Behind each carbon brush of a 12 V motor we need one part that closes the brush's guide, backs its spring and joins the brush's braid to the supply wire. It carries 9 A in use and 28 A for a few seconds.

Y runs outward from the commutator's axis along the brush; Z is zero at the guide's open rim and positive into it. The guide has two walls 1.5 mm thick and 5.2 mm apart, from Y 7.5 to 20.2, and is 6.2 mm deep. The brush, 5 mm wide, is centred at Z 3.1. Its back is at Y 13.5 when new and moves inward by 3 mm. The spring is 4 mm across and pushes 2 N when 6 mm long. The 1 mm braid leaves the brush through the open side at Y 12.3 and travels with it. A boss level with the rim, at X -5.7, Y 13, takes a 2.2 mm screw. 80,000 a year.

Since this part is also a conductor that wires are joined to, it is brass, stamped and bent from 0.5 mm strip.

A flat lid rests on the rims of both guide walls and keeps the brush in. A lip, 5 mm wide, is bent up from its outer end and stands between the walls at Y 19.5. That leaves the spring its 6 mm behind a new brush. The 2 N act 3.1 mm from the bend's base, so the lip sees 6.2 / (5 × 0.5² / 6) = 30 MPa and does not give.

A slot 1.6 mm wide, open toward the commutator and ending at Y 13.4, lets the braid follow the brush through its 3 mm of wear.

One ear with a 2.4 mm hole reaches the boss. A single screw is enough, because the lip between the walls stops the lid from turning.

CAD program (FreeCAD, mm):

```python
"""Brush holder. A brass lid over the brush's guide. Its lip stands between the two walls and seats the spring; the braid and the wires are joined to it. The guide's open rim, which is Z zero in the brief, lies at Z 36.15 here."""

import math

import FreeCAD as App
import Part
from FreeCAD import Vector

CAN_START = 45
LAND_H = 1.15
MOUTH = CAN_START - LAND_H
COMMUTATOR_D = 13
CARRIER_T = 1.5
CARRIER_FACE = MOUTH - CARRIER_T
BRUSH = (5, 7, 6)
BRUSH_PLAY = 0.1
BRUSH_BACK = COMMUTATOR_D / 2 + BRUSH[1]
SPRING_L = 6
GUIDE_WALL = 1.5
GUIDE_H = BRUSH[2] + 2 * BRUSH_PLAY
GUIDE_X = BRUSH[0] / 2 + BRUSH_PLAY + GUIDE_WALL
HOLDER_T, HOLDER_BEND, HOLDER_Y, HOLDER_LIP, BRAID_SLOT = 0.5, 0.5, (8, 17.8), 6, (1.6, 13.4)
HOLDER_Z = CARRIER_FACE - GUIDE_H - HOLDER_T
EAR = (-5.7, 13)
EAR_R = 2.4
EAR_HOLE_D = 2.4


def outline(points):
    """A polygon; a third number in a point is the radius of that corner."""
    flat = [Vector(p[0], p[1], 0) for p in points]
    corners = []
    for i, p in enumerate(points):
        here = flat[i]
        if len(p) < 3:
            corners.append((here,))
            continue
        radius = p[2]
        back = (flat[i - 1] - here).normalize()
        ahead = (flat[(i + 1) % len(flat)] - here).normalize()
        half = back.getAngle(ahead) / 2
        inward = (back + ahead).normalize()
        length = radius / math.tan(half)
        middle = here + inward * (radius / math.sin(half) - radius)
        corners.append((here + back * length, middle, here + ahead * length))

    edges = []
    for i, corner in enumerate(corners):
        edges.append(Part.LineSegment(corners[i - 1][-1], corner[0]).toShape())
        if len(corner) == 3:
            edges.append(Part.Arc(*corner).toShape())
    return Part.Face(Part.Wire(edges))


def holder_outline(end):
    """The brush holder's lid, with its ear and the slot for the braid; its neck runs on to end."""
    (low, high), neck, slot, ear, corner = HOLDER_Y, BRUSH[0] / 2, BRAID_SLOT[0] / 2, EAR[0] - EAR_R, 0.4
    return [(slot, low), (GUIDE_X, low, corner), (GUIDE_X, high), (neck, high, corner), (neck, end), (-neck, end), (-neck, high, corner), (-GUIDE_X, high),
            (-GUIDE_X, EAR[1] + EAR_R, corner), (ear, EAR[1] + EAR_R, 2), (ear, EAR[1] - EAR_R, 2), (-GUIDE_X, EAR[1] - EAR_R, corner), (-GUIDE_X, low, corner),
            (-slot, low), (-slot, BRAID_SLOT[1], 0.7), (slot, BRAID_SLOT[1], 0.7)]


t, r, seat = HOLDER_T, HOLDER_BEND, BRUSH_BACK + SPRING_L
root = seat - r - 0.5
lip = [(root, HOLDER_Z), (seat + t, HOLDER_Z, r + t), (seat + t, HOLDER_Z + HOLDER_LIP), (seat, HOLDER_Z + HOLDER_LIP), (seat, HOLDER_Z + t, r), (root, HOLDER_Z + t)]

holder = outline(holder_outline(root)).extrude(Vector(0, 0, t))
holder.translate(Vector(0, 0, HOLDER_Z))
holder = holder.cut(Part.makeCylinder(EAR_HOLE_D / 2, t, Vector(EAR[0], EAR[1], HOLDER_Z)))

# The lip's profile is drawn in XY; this turn takes X to Y, Y to Z and Z to X
upright = App.Placement(Vector(-BRUSH[0] / 2, 0, 0), App.Rotation(Vector(1, 1, 1), 120))
bent = outline(lip).extrude(Vector(0, 0, BRUSH[0])).transformed(upright.toMatrix())
holder = holder.fuse(bent).removeSplitter()

result = holder
Part.show(result)
```
